- End wall of a scoop's motor box, which turns on a fixed pin.
- Datum: pivot axis, and the face of the fixed lug outside. The plate may fill 0.5 to 12.5 mm from the lug; a fixed slip hub begins at 13.5.
- On the pin: a 12 x 18 x 3 seal at 0.5 to 3.5 mm, and a 12 x 21 x 5 bearing at 4 to 9; about 380 N.
- A pinion 38.4 mm behind the pivot ends in the same bearing size, at 7.5 to 12.5 mm; about 256 N.
- Motor mount on the inner face: M3 screws at (27, ±21) and (63, 0), 3 mm dowels at (40, ±21), back and up.
- Cover: 1.5 mm sheet, inside radius 27.5 round the pivot, then straight to 75 mm back. Its 1.5 mm foam, squeezed to 1, laps the plate by 2.5 mm. Its edge is 5.7 mm from the lug. Two M3 screws below, at 22 and 52 back.
- The basket's back plate fits at 75 mm, with M4 screws 15 mm above and below centre. Cover and basket screws are 7.5 mm from the lug.
- Sand outside; two a year.

The plate holds bearings, seal, motor mount, cover and basket in one piece, so it is milled from 12 mm acetal, from both sides. Acetal grips a steel ring pressed in with 0.09 mm of interference and does not corrode. The pivot bearing carries the most: its 380 N on 21 x 5 mm is only 3.6 MPa, and the pinion bearing's 256 N is 2.4 MPa.

The pivot bearing enters from inside, 8.5 mm deep, against a shoulder; the 18 mm bore beyond it takes the seal. The pinion's pocket is 5 mm deep, with 1 mm of relief for the inner ring.

The rim has three steps. The outer 5 mm has a radius of 29 and stands flush with the cover. The next 4 mm, at 27.5, supports the sheet. The last 3 mm, at 26.5, leaves the foam its 1 mm.

Mount screws are countersunk from outside. Dowel holes stop 7.5 mm deep, so they open no path for sand. M4 and M3 threads for basket and cover are tapped into the edges.

The model, in CadQuery:

```python
"""Drive end plate.

The origin is on the pivot axis, at the plate's inner face, 12.5 mm from the lug. x runs back, y down, and z outward to the lug.
driven = False makes the box's other end wall, which has an encoder and a socket in place of the motor.
"""

import cadquery as cq

PRESS = 0.09  # interference of a steel ring in acetal
CLEAR = {2.5: 2.9, 3: 3.4, 4: 4.5, 5: 5.5}  # ISO 273
PITCH = {2.5: 0.45, 3: 0.5, 4: 0.7}
SINK = {3: 6.8, 4: 9.0}  # countersinks for ISO 10642
MODULE = 0.8
ENCODER_PCD = 29
DOWEL_D = 3
BOX_R = 29
BOX_L = 75
BOX_T = 1.5
END_LIP, END_T, END_SCREW_Z, COVER_SCREWS, COVER_THREAD, BACK_SCREW_Z = 5, 12, 5, (22, 52), 8, 15
FOAM_GAP = 1
REBATE_W = 3
PIN_BEARING = (12, 21, 5)
PIN_SEAL = (12, 18, 3)
SCOOP_GEAR_TEETH = 64
SCOOP_PINION_TEETH = 32
SCOOP_CENTRES = MODULE * (SCOOP_GEAR_TEETH + SCOOP_PINION_TEETH) / 2
MOUNT_SCREWS, MOUNT_DOWELS = [(27, -21), (27, 21), (63, 0)], [(40, -21), (40, 21)]
BOX_SOCKET_AT = (62, 0)
BOX_SOCKET = (9, 12, 5)

ENCODER_SCREWS = [(0, ENCODER_PCD / 2), (0, -ENCODER_PCD / 2)]
END_BACK_HOLES = [(-BACK_SCREW_Z, END_SCREW_Z), (BACK_SCREW_Z, END_SCREW_Z)]
BEARING_POCKET = (PIN_BEARING[1] - PRESS, END_T - PIN_SEAL[2] - 0.5)
SOCKET_POCKET = (BOX_SOCKET[0] - PRESS, BOX_SOCKET[2])
PINION_POCKETS = [(PIN_SEAL[1], PIN_BEARING[2] + 1), (BEARING_POCKET[0], PIN_BEARING[2])]  # room for the inner ring, and the seat of the pinion's bearing
REBATE_R = BOX_R - BOX_T - FOAM_GAP


def box_layer(radius, z, thickness):
    return (
        cq.Workplane("XY", origin=(0, 0, z))
        .moveTo(0, -radius)
        .lineTo(BOX_L, -radius)
        .lineTo(BOX_L, radius)
        .lineTo(0, radius)
        .threePointArc((-radius, 0), (0, -radius))
        .close()
        .extrude(thickness)
    )


def pocket(body, plane, at, d, depth):
    return body.copyWorkplane(plane).pushPoints(at).circle(d / 2).cutBlind(depth)


def tap(body, plane, at, d, depth):
    """A blind thread is drilled three pitches deeper."""
    core = depth + 3 * PITCH[d] * (1 if depth > 0 else -1)
    body = pocket(body, plane, at, d, depth)
    return pocket(body, plane, at, d - PITCH[d], core)


driven = True

below = 1 if driven else -1
inner = cq.Workplane("XY")
outer = cq.Workplane("XY", origin=(0, 0, END_T))
back = cq.Workplane("YZ", origin=(BOX_L, 0, 0))
side = cq.Workplane("ZX", origin=(0, below * (BOX_R - BOX_T), 0))

part = (
    box_layer(REBATE_R, 0, REBATE_W)
    .union(box_layer(BOX_R - BOX_T, REBATE_W, END_T - END_LIP - REBATE_W))
    .union(box_layer(BOX_R, END_T - END_LIP, END_LIP))
)

part = pocket(part, inner, [(0, 0)], *BEARING_POCKET)
part = pocket(part, inner, [(0, 0)], PIN_SEAL[1], END_T)

# Those of the motor's plate, or of the encoder.
part = (
    part.copyWorkplane(outer)
    .pushPoints(MOUNT_SCREWS if driven else ENCODER_SCREWS)
    .cskHole(CLEAR[3], SINK[3], 90)
)

if driven:
    part = pocket(part, inner, MOUNT_DOWELS, DOWEL_D + 0.05, 7.5)
    for d, depth in PINION_POCKETS:
        part = pocket(part, inner, [(SCOOP_CENTRES, 0)], d, depth)
else:
    part = pocket(part, inner, [BOX_SOCKET_AT], *SOCKET_POCKET)

part = tap(part, back, END_BACK_HOLES, 4, -12)
part = tap(part, side, [(END_SCREW_Z, x) for x in COVER_SCREWS], 3, -below * COVER_THREAD)

result = part
```
